A log grapple hangs from a tractor loader's quick hitch by two of these parts. The loader lifts its 40 mm round bar into them from below. From the bar's axis, the upright plate that carries the part has its face 35 mm forward and reaches from 54 mm above to 73 mm below. The part is welded to that face. With a full load of logs, the grapple tips forward and pulls each part against the rear of the bar with about 9 kN, besides its share of the weight. Drivers couple up from the seat, on rough ground and with mud on the bar. 400 are made a year.

The forward pull tries to open the hook, so the section over the bar decides its size. Laser-cut S355, 25 mm thick and 27.5 mm deep at the crown, would give 9,000 × 34 / 3,150 = 97 MPa of bending in a straight bar. The tight curve raises that 1.37 times at the seat's edge, to 133 MPa. With 13 MPa of tension, this pull makes about 146 MPa there, and plate of this thickness yields at 345 MPa.

The seat has a radius of 20.5 mm, half a millimetre more than the bar, so a painted or muddy bar still goes home. The mouth is open downward. Behind the bar a rounded beak reaches 34 mm below its axis, so the grapple stays caught while the locking pins go in.

In front, a tail runs 64 mm down the carrying plate. It lengthens the weld and guides the bar up into the seat. Its lower end is chamfered so that the bar doesn't catch. The profile needs no machining after cutting.

The part in OpenSCAD (millimetres):

```openscad
// Hook. Drawn from the middle of the hitch's 40 mm bar.

$fn = 96;

HOOK_PLATE_T = 15;
HOOK_T = 25;
HITCH_BAR = [-50, 558];
HOOK_SEAT_R = 20.5;
HOOK_R = 48;
HOOK_BEAK = 34;
HOOK_TAIL = 64;

root = -HITCH_BAR[0] - HOOK_PLATE_T;

// Corners of the top and the beak
top_start = [root, HOOK_R - 3];
top_end = [0, HOOK_R];
beak_out = [-HOOK_R + 8, -HOOK_BEAK + 3];
beak_in = [-HOOK_R + 18, -HOOK_BEAK + 3];

// Shallow arc over the top
top_r = 3 * HOOK_R;
top_chord = top_end - top_start;
top_c = (top_start + top_end) / 2
    + [-top_chord[1], top_chord[0]] / norm(top_chord)
    * sqrt(pow(top_r, 2) - pow(norm(top_chord) / 2, 2));

// Flanks of the beak, upright where they leave the round at y = 0
function flank_r(dx, dy) = (dx * dx + dy * dy) / (2 * dx);
back_r = flank_r(beak_out[0] + HOOK_R, beak_out[1]);
back_c = [-HOOK_R + back_r, 0];
throat_r = flank_r(-HOOK_SEAT_R - beak_in[0], beak_in[1]);
throat_c = [-HOOK_SEAT_R - throat_r, 0];

// Round tip of the beak, 3 deep
tip_w = (beak_in[0] - beak_out[0]) / 2;
tip_r = (tip_w * tip_w + 3 * 3) / (2 * 3);
tip_c = [-HOOK_R + 13, -HOOK_BEAK + tip_r];

function angle(c, p) = atan2(p[1] - c[1], p[0] - c[0]);

// Points from angle a up to, but without, angle b
function arc(c, r, a, b, n = $fn / 2) =
    [for (i = [0 : n - 1]) let (t = a + (b - a) * i / n) c + r * [cos(t), sin(t)]];

module hook_profile() {
    polygon(concat(
        [
            [HOOK_SEAT_R, 0],
            [HOOK_SEAT_R, -HOOK_TAIL + 15],
            [root - 9, -HOOK_TAIL],
            [root, -HOOK_TAIL]
        ],
        arc(top_c, top_r, angle(top_c, top_start), angle(top_c, top_end)),
        arc([0, 0], HOOK_R, 90, 180),
        arc(back_c, back_r, 180, 360 + angle(back_c, beak_out)),
        arc(tip_c, tip_r, 360 + angle(tip_c, beak_out), 360 + angle(tip_c, beak_in)),
        arc(throat_c, throat_r, angle(throat_c, beak_in), 0),
        arc([0, 0], HOOK_SEAT_R, 180, 0)
    ));
}

linear_extrude(height = HOOK_T, center = true)
    hook_profile();
```
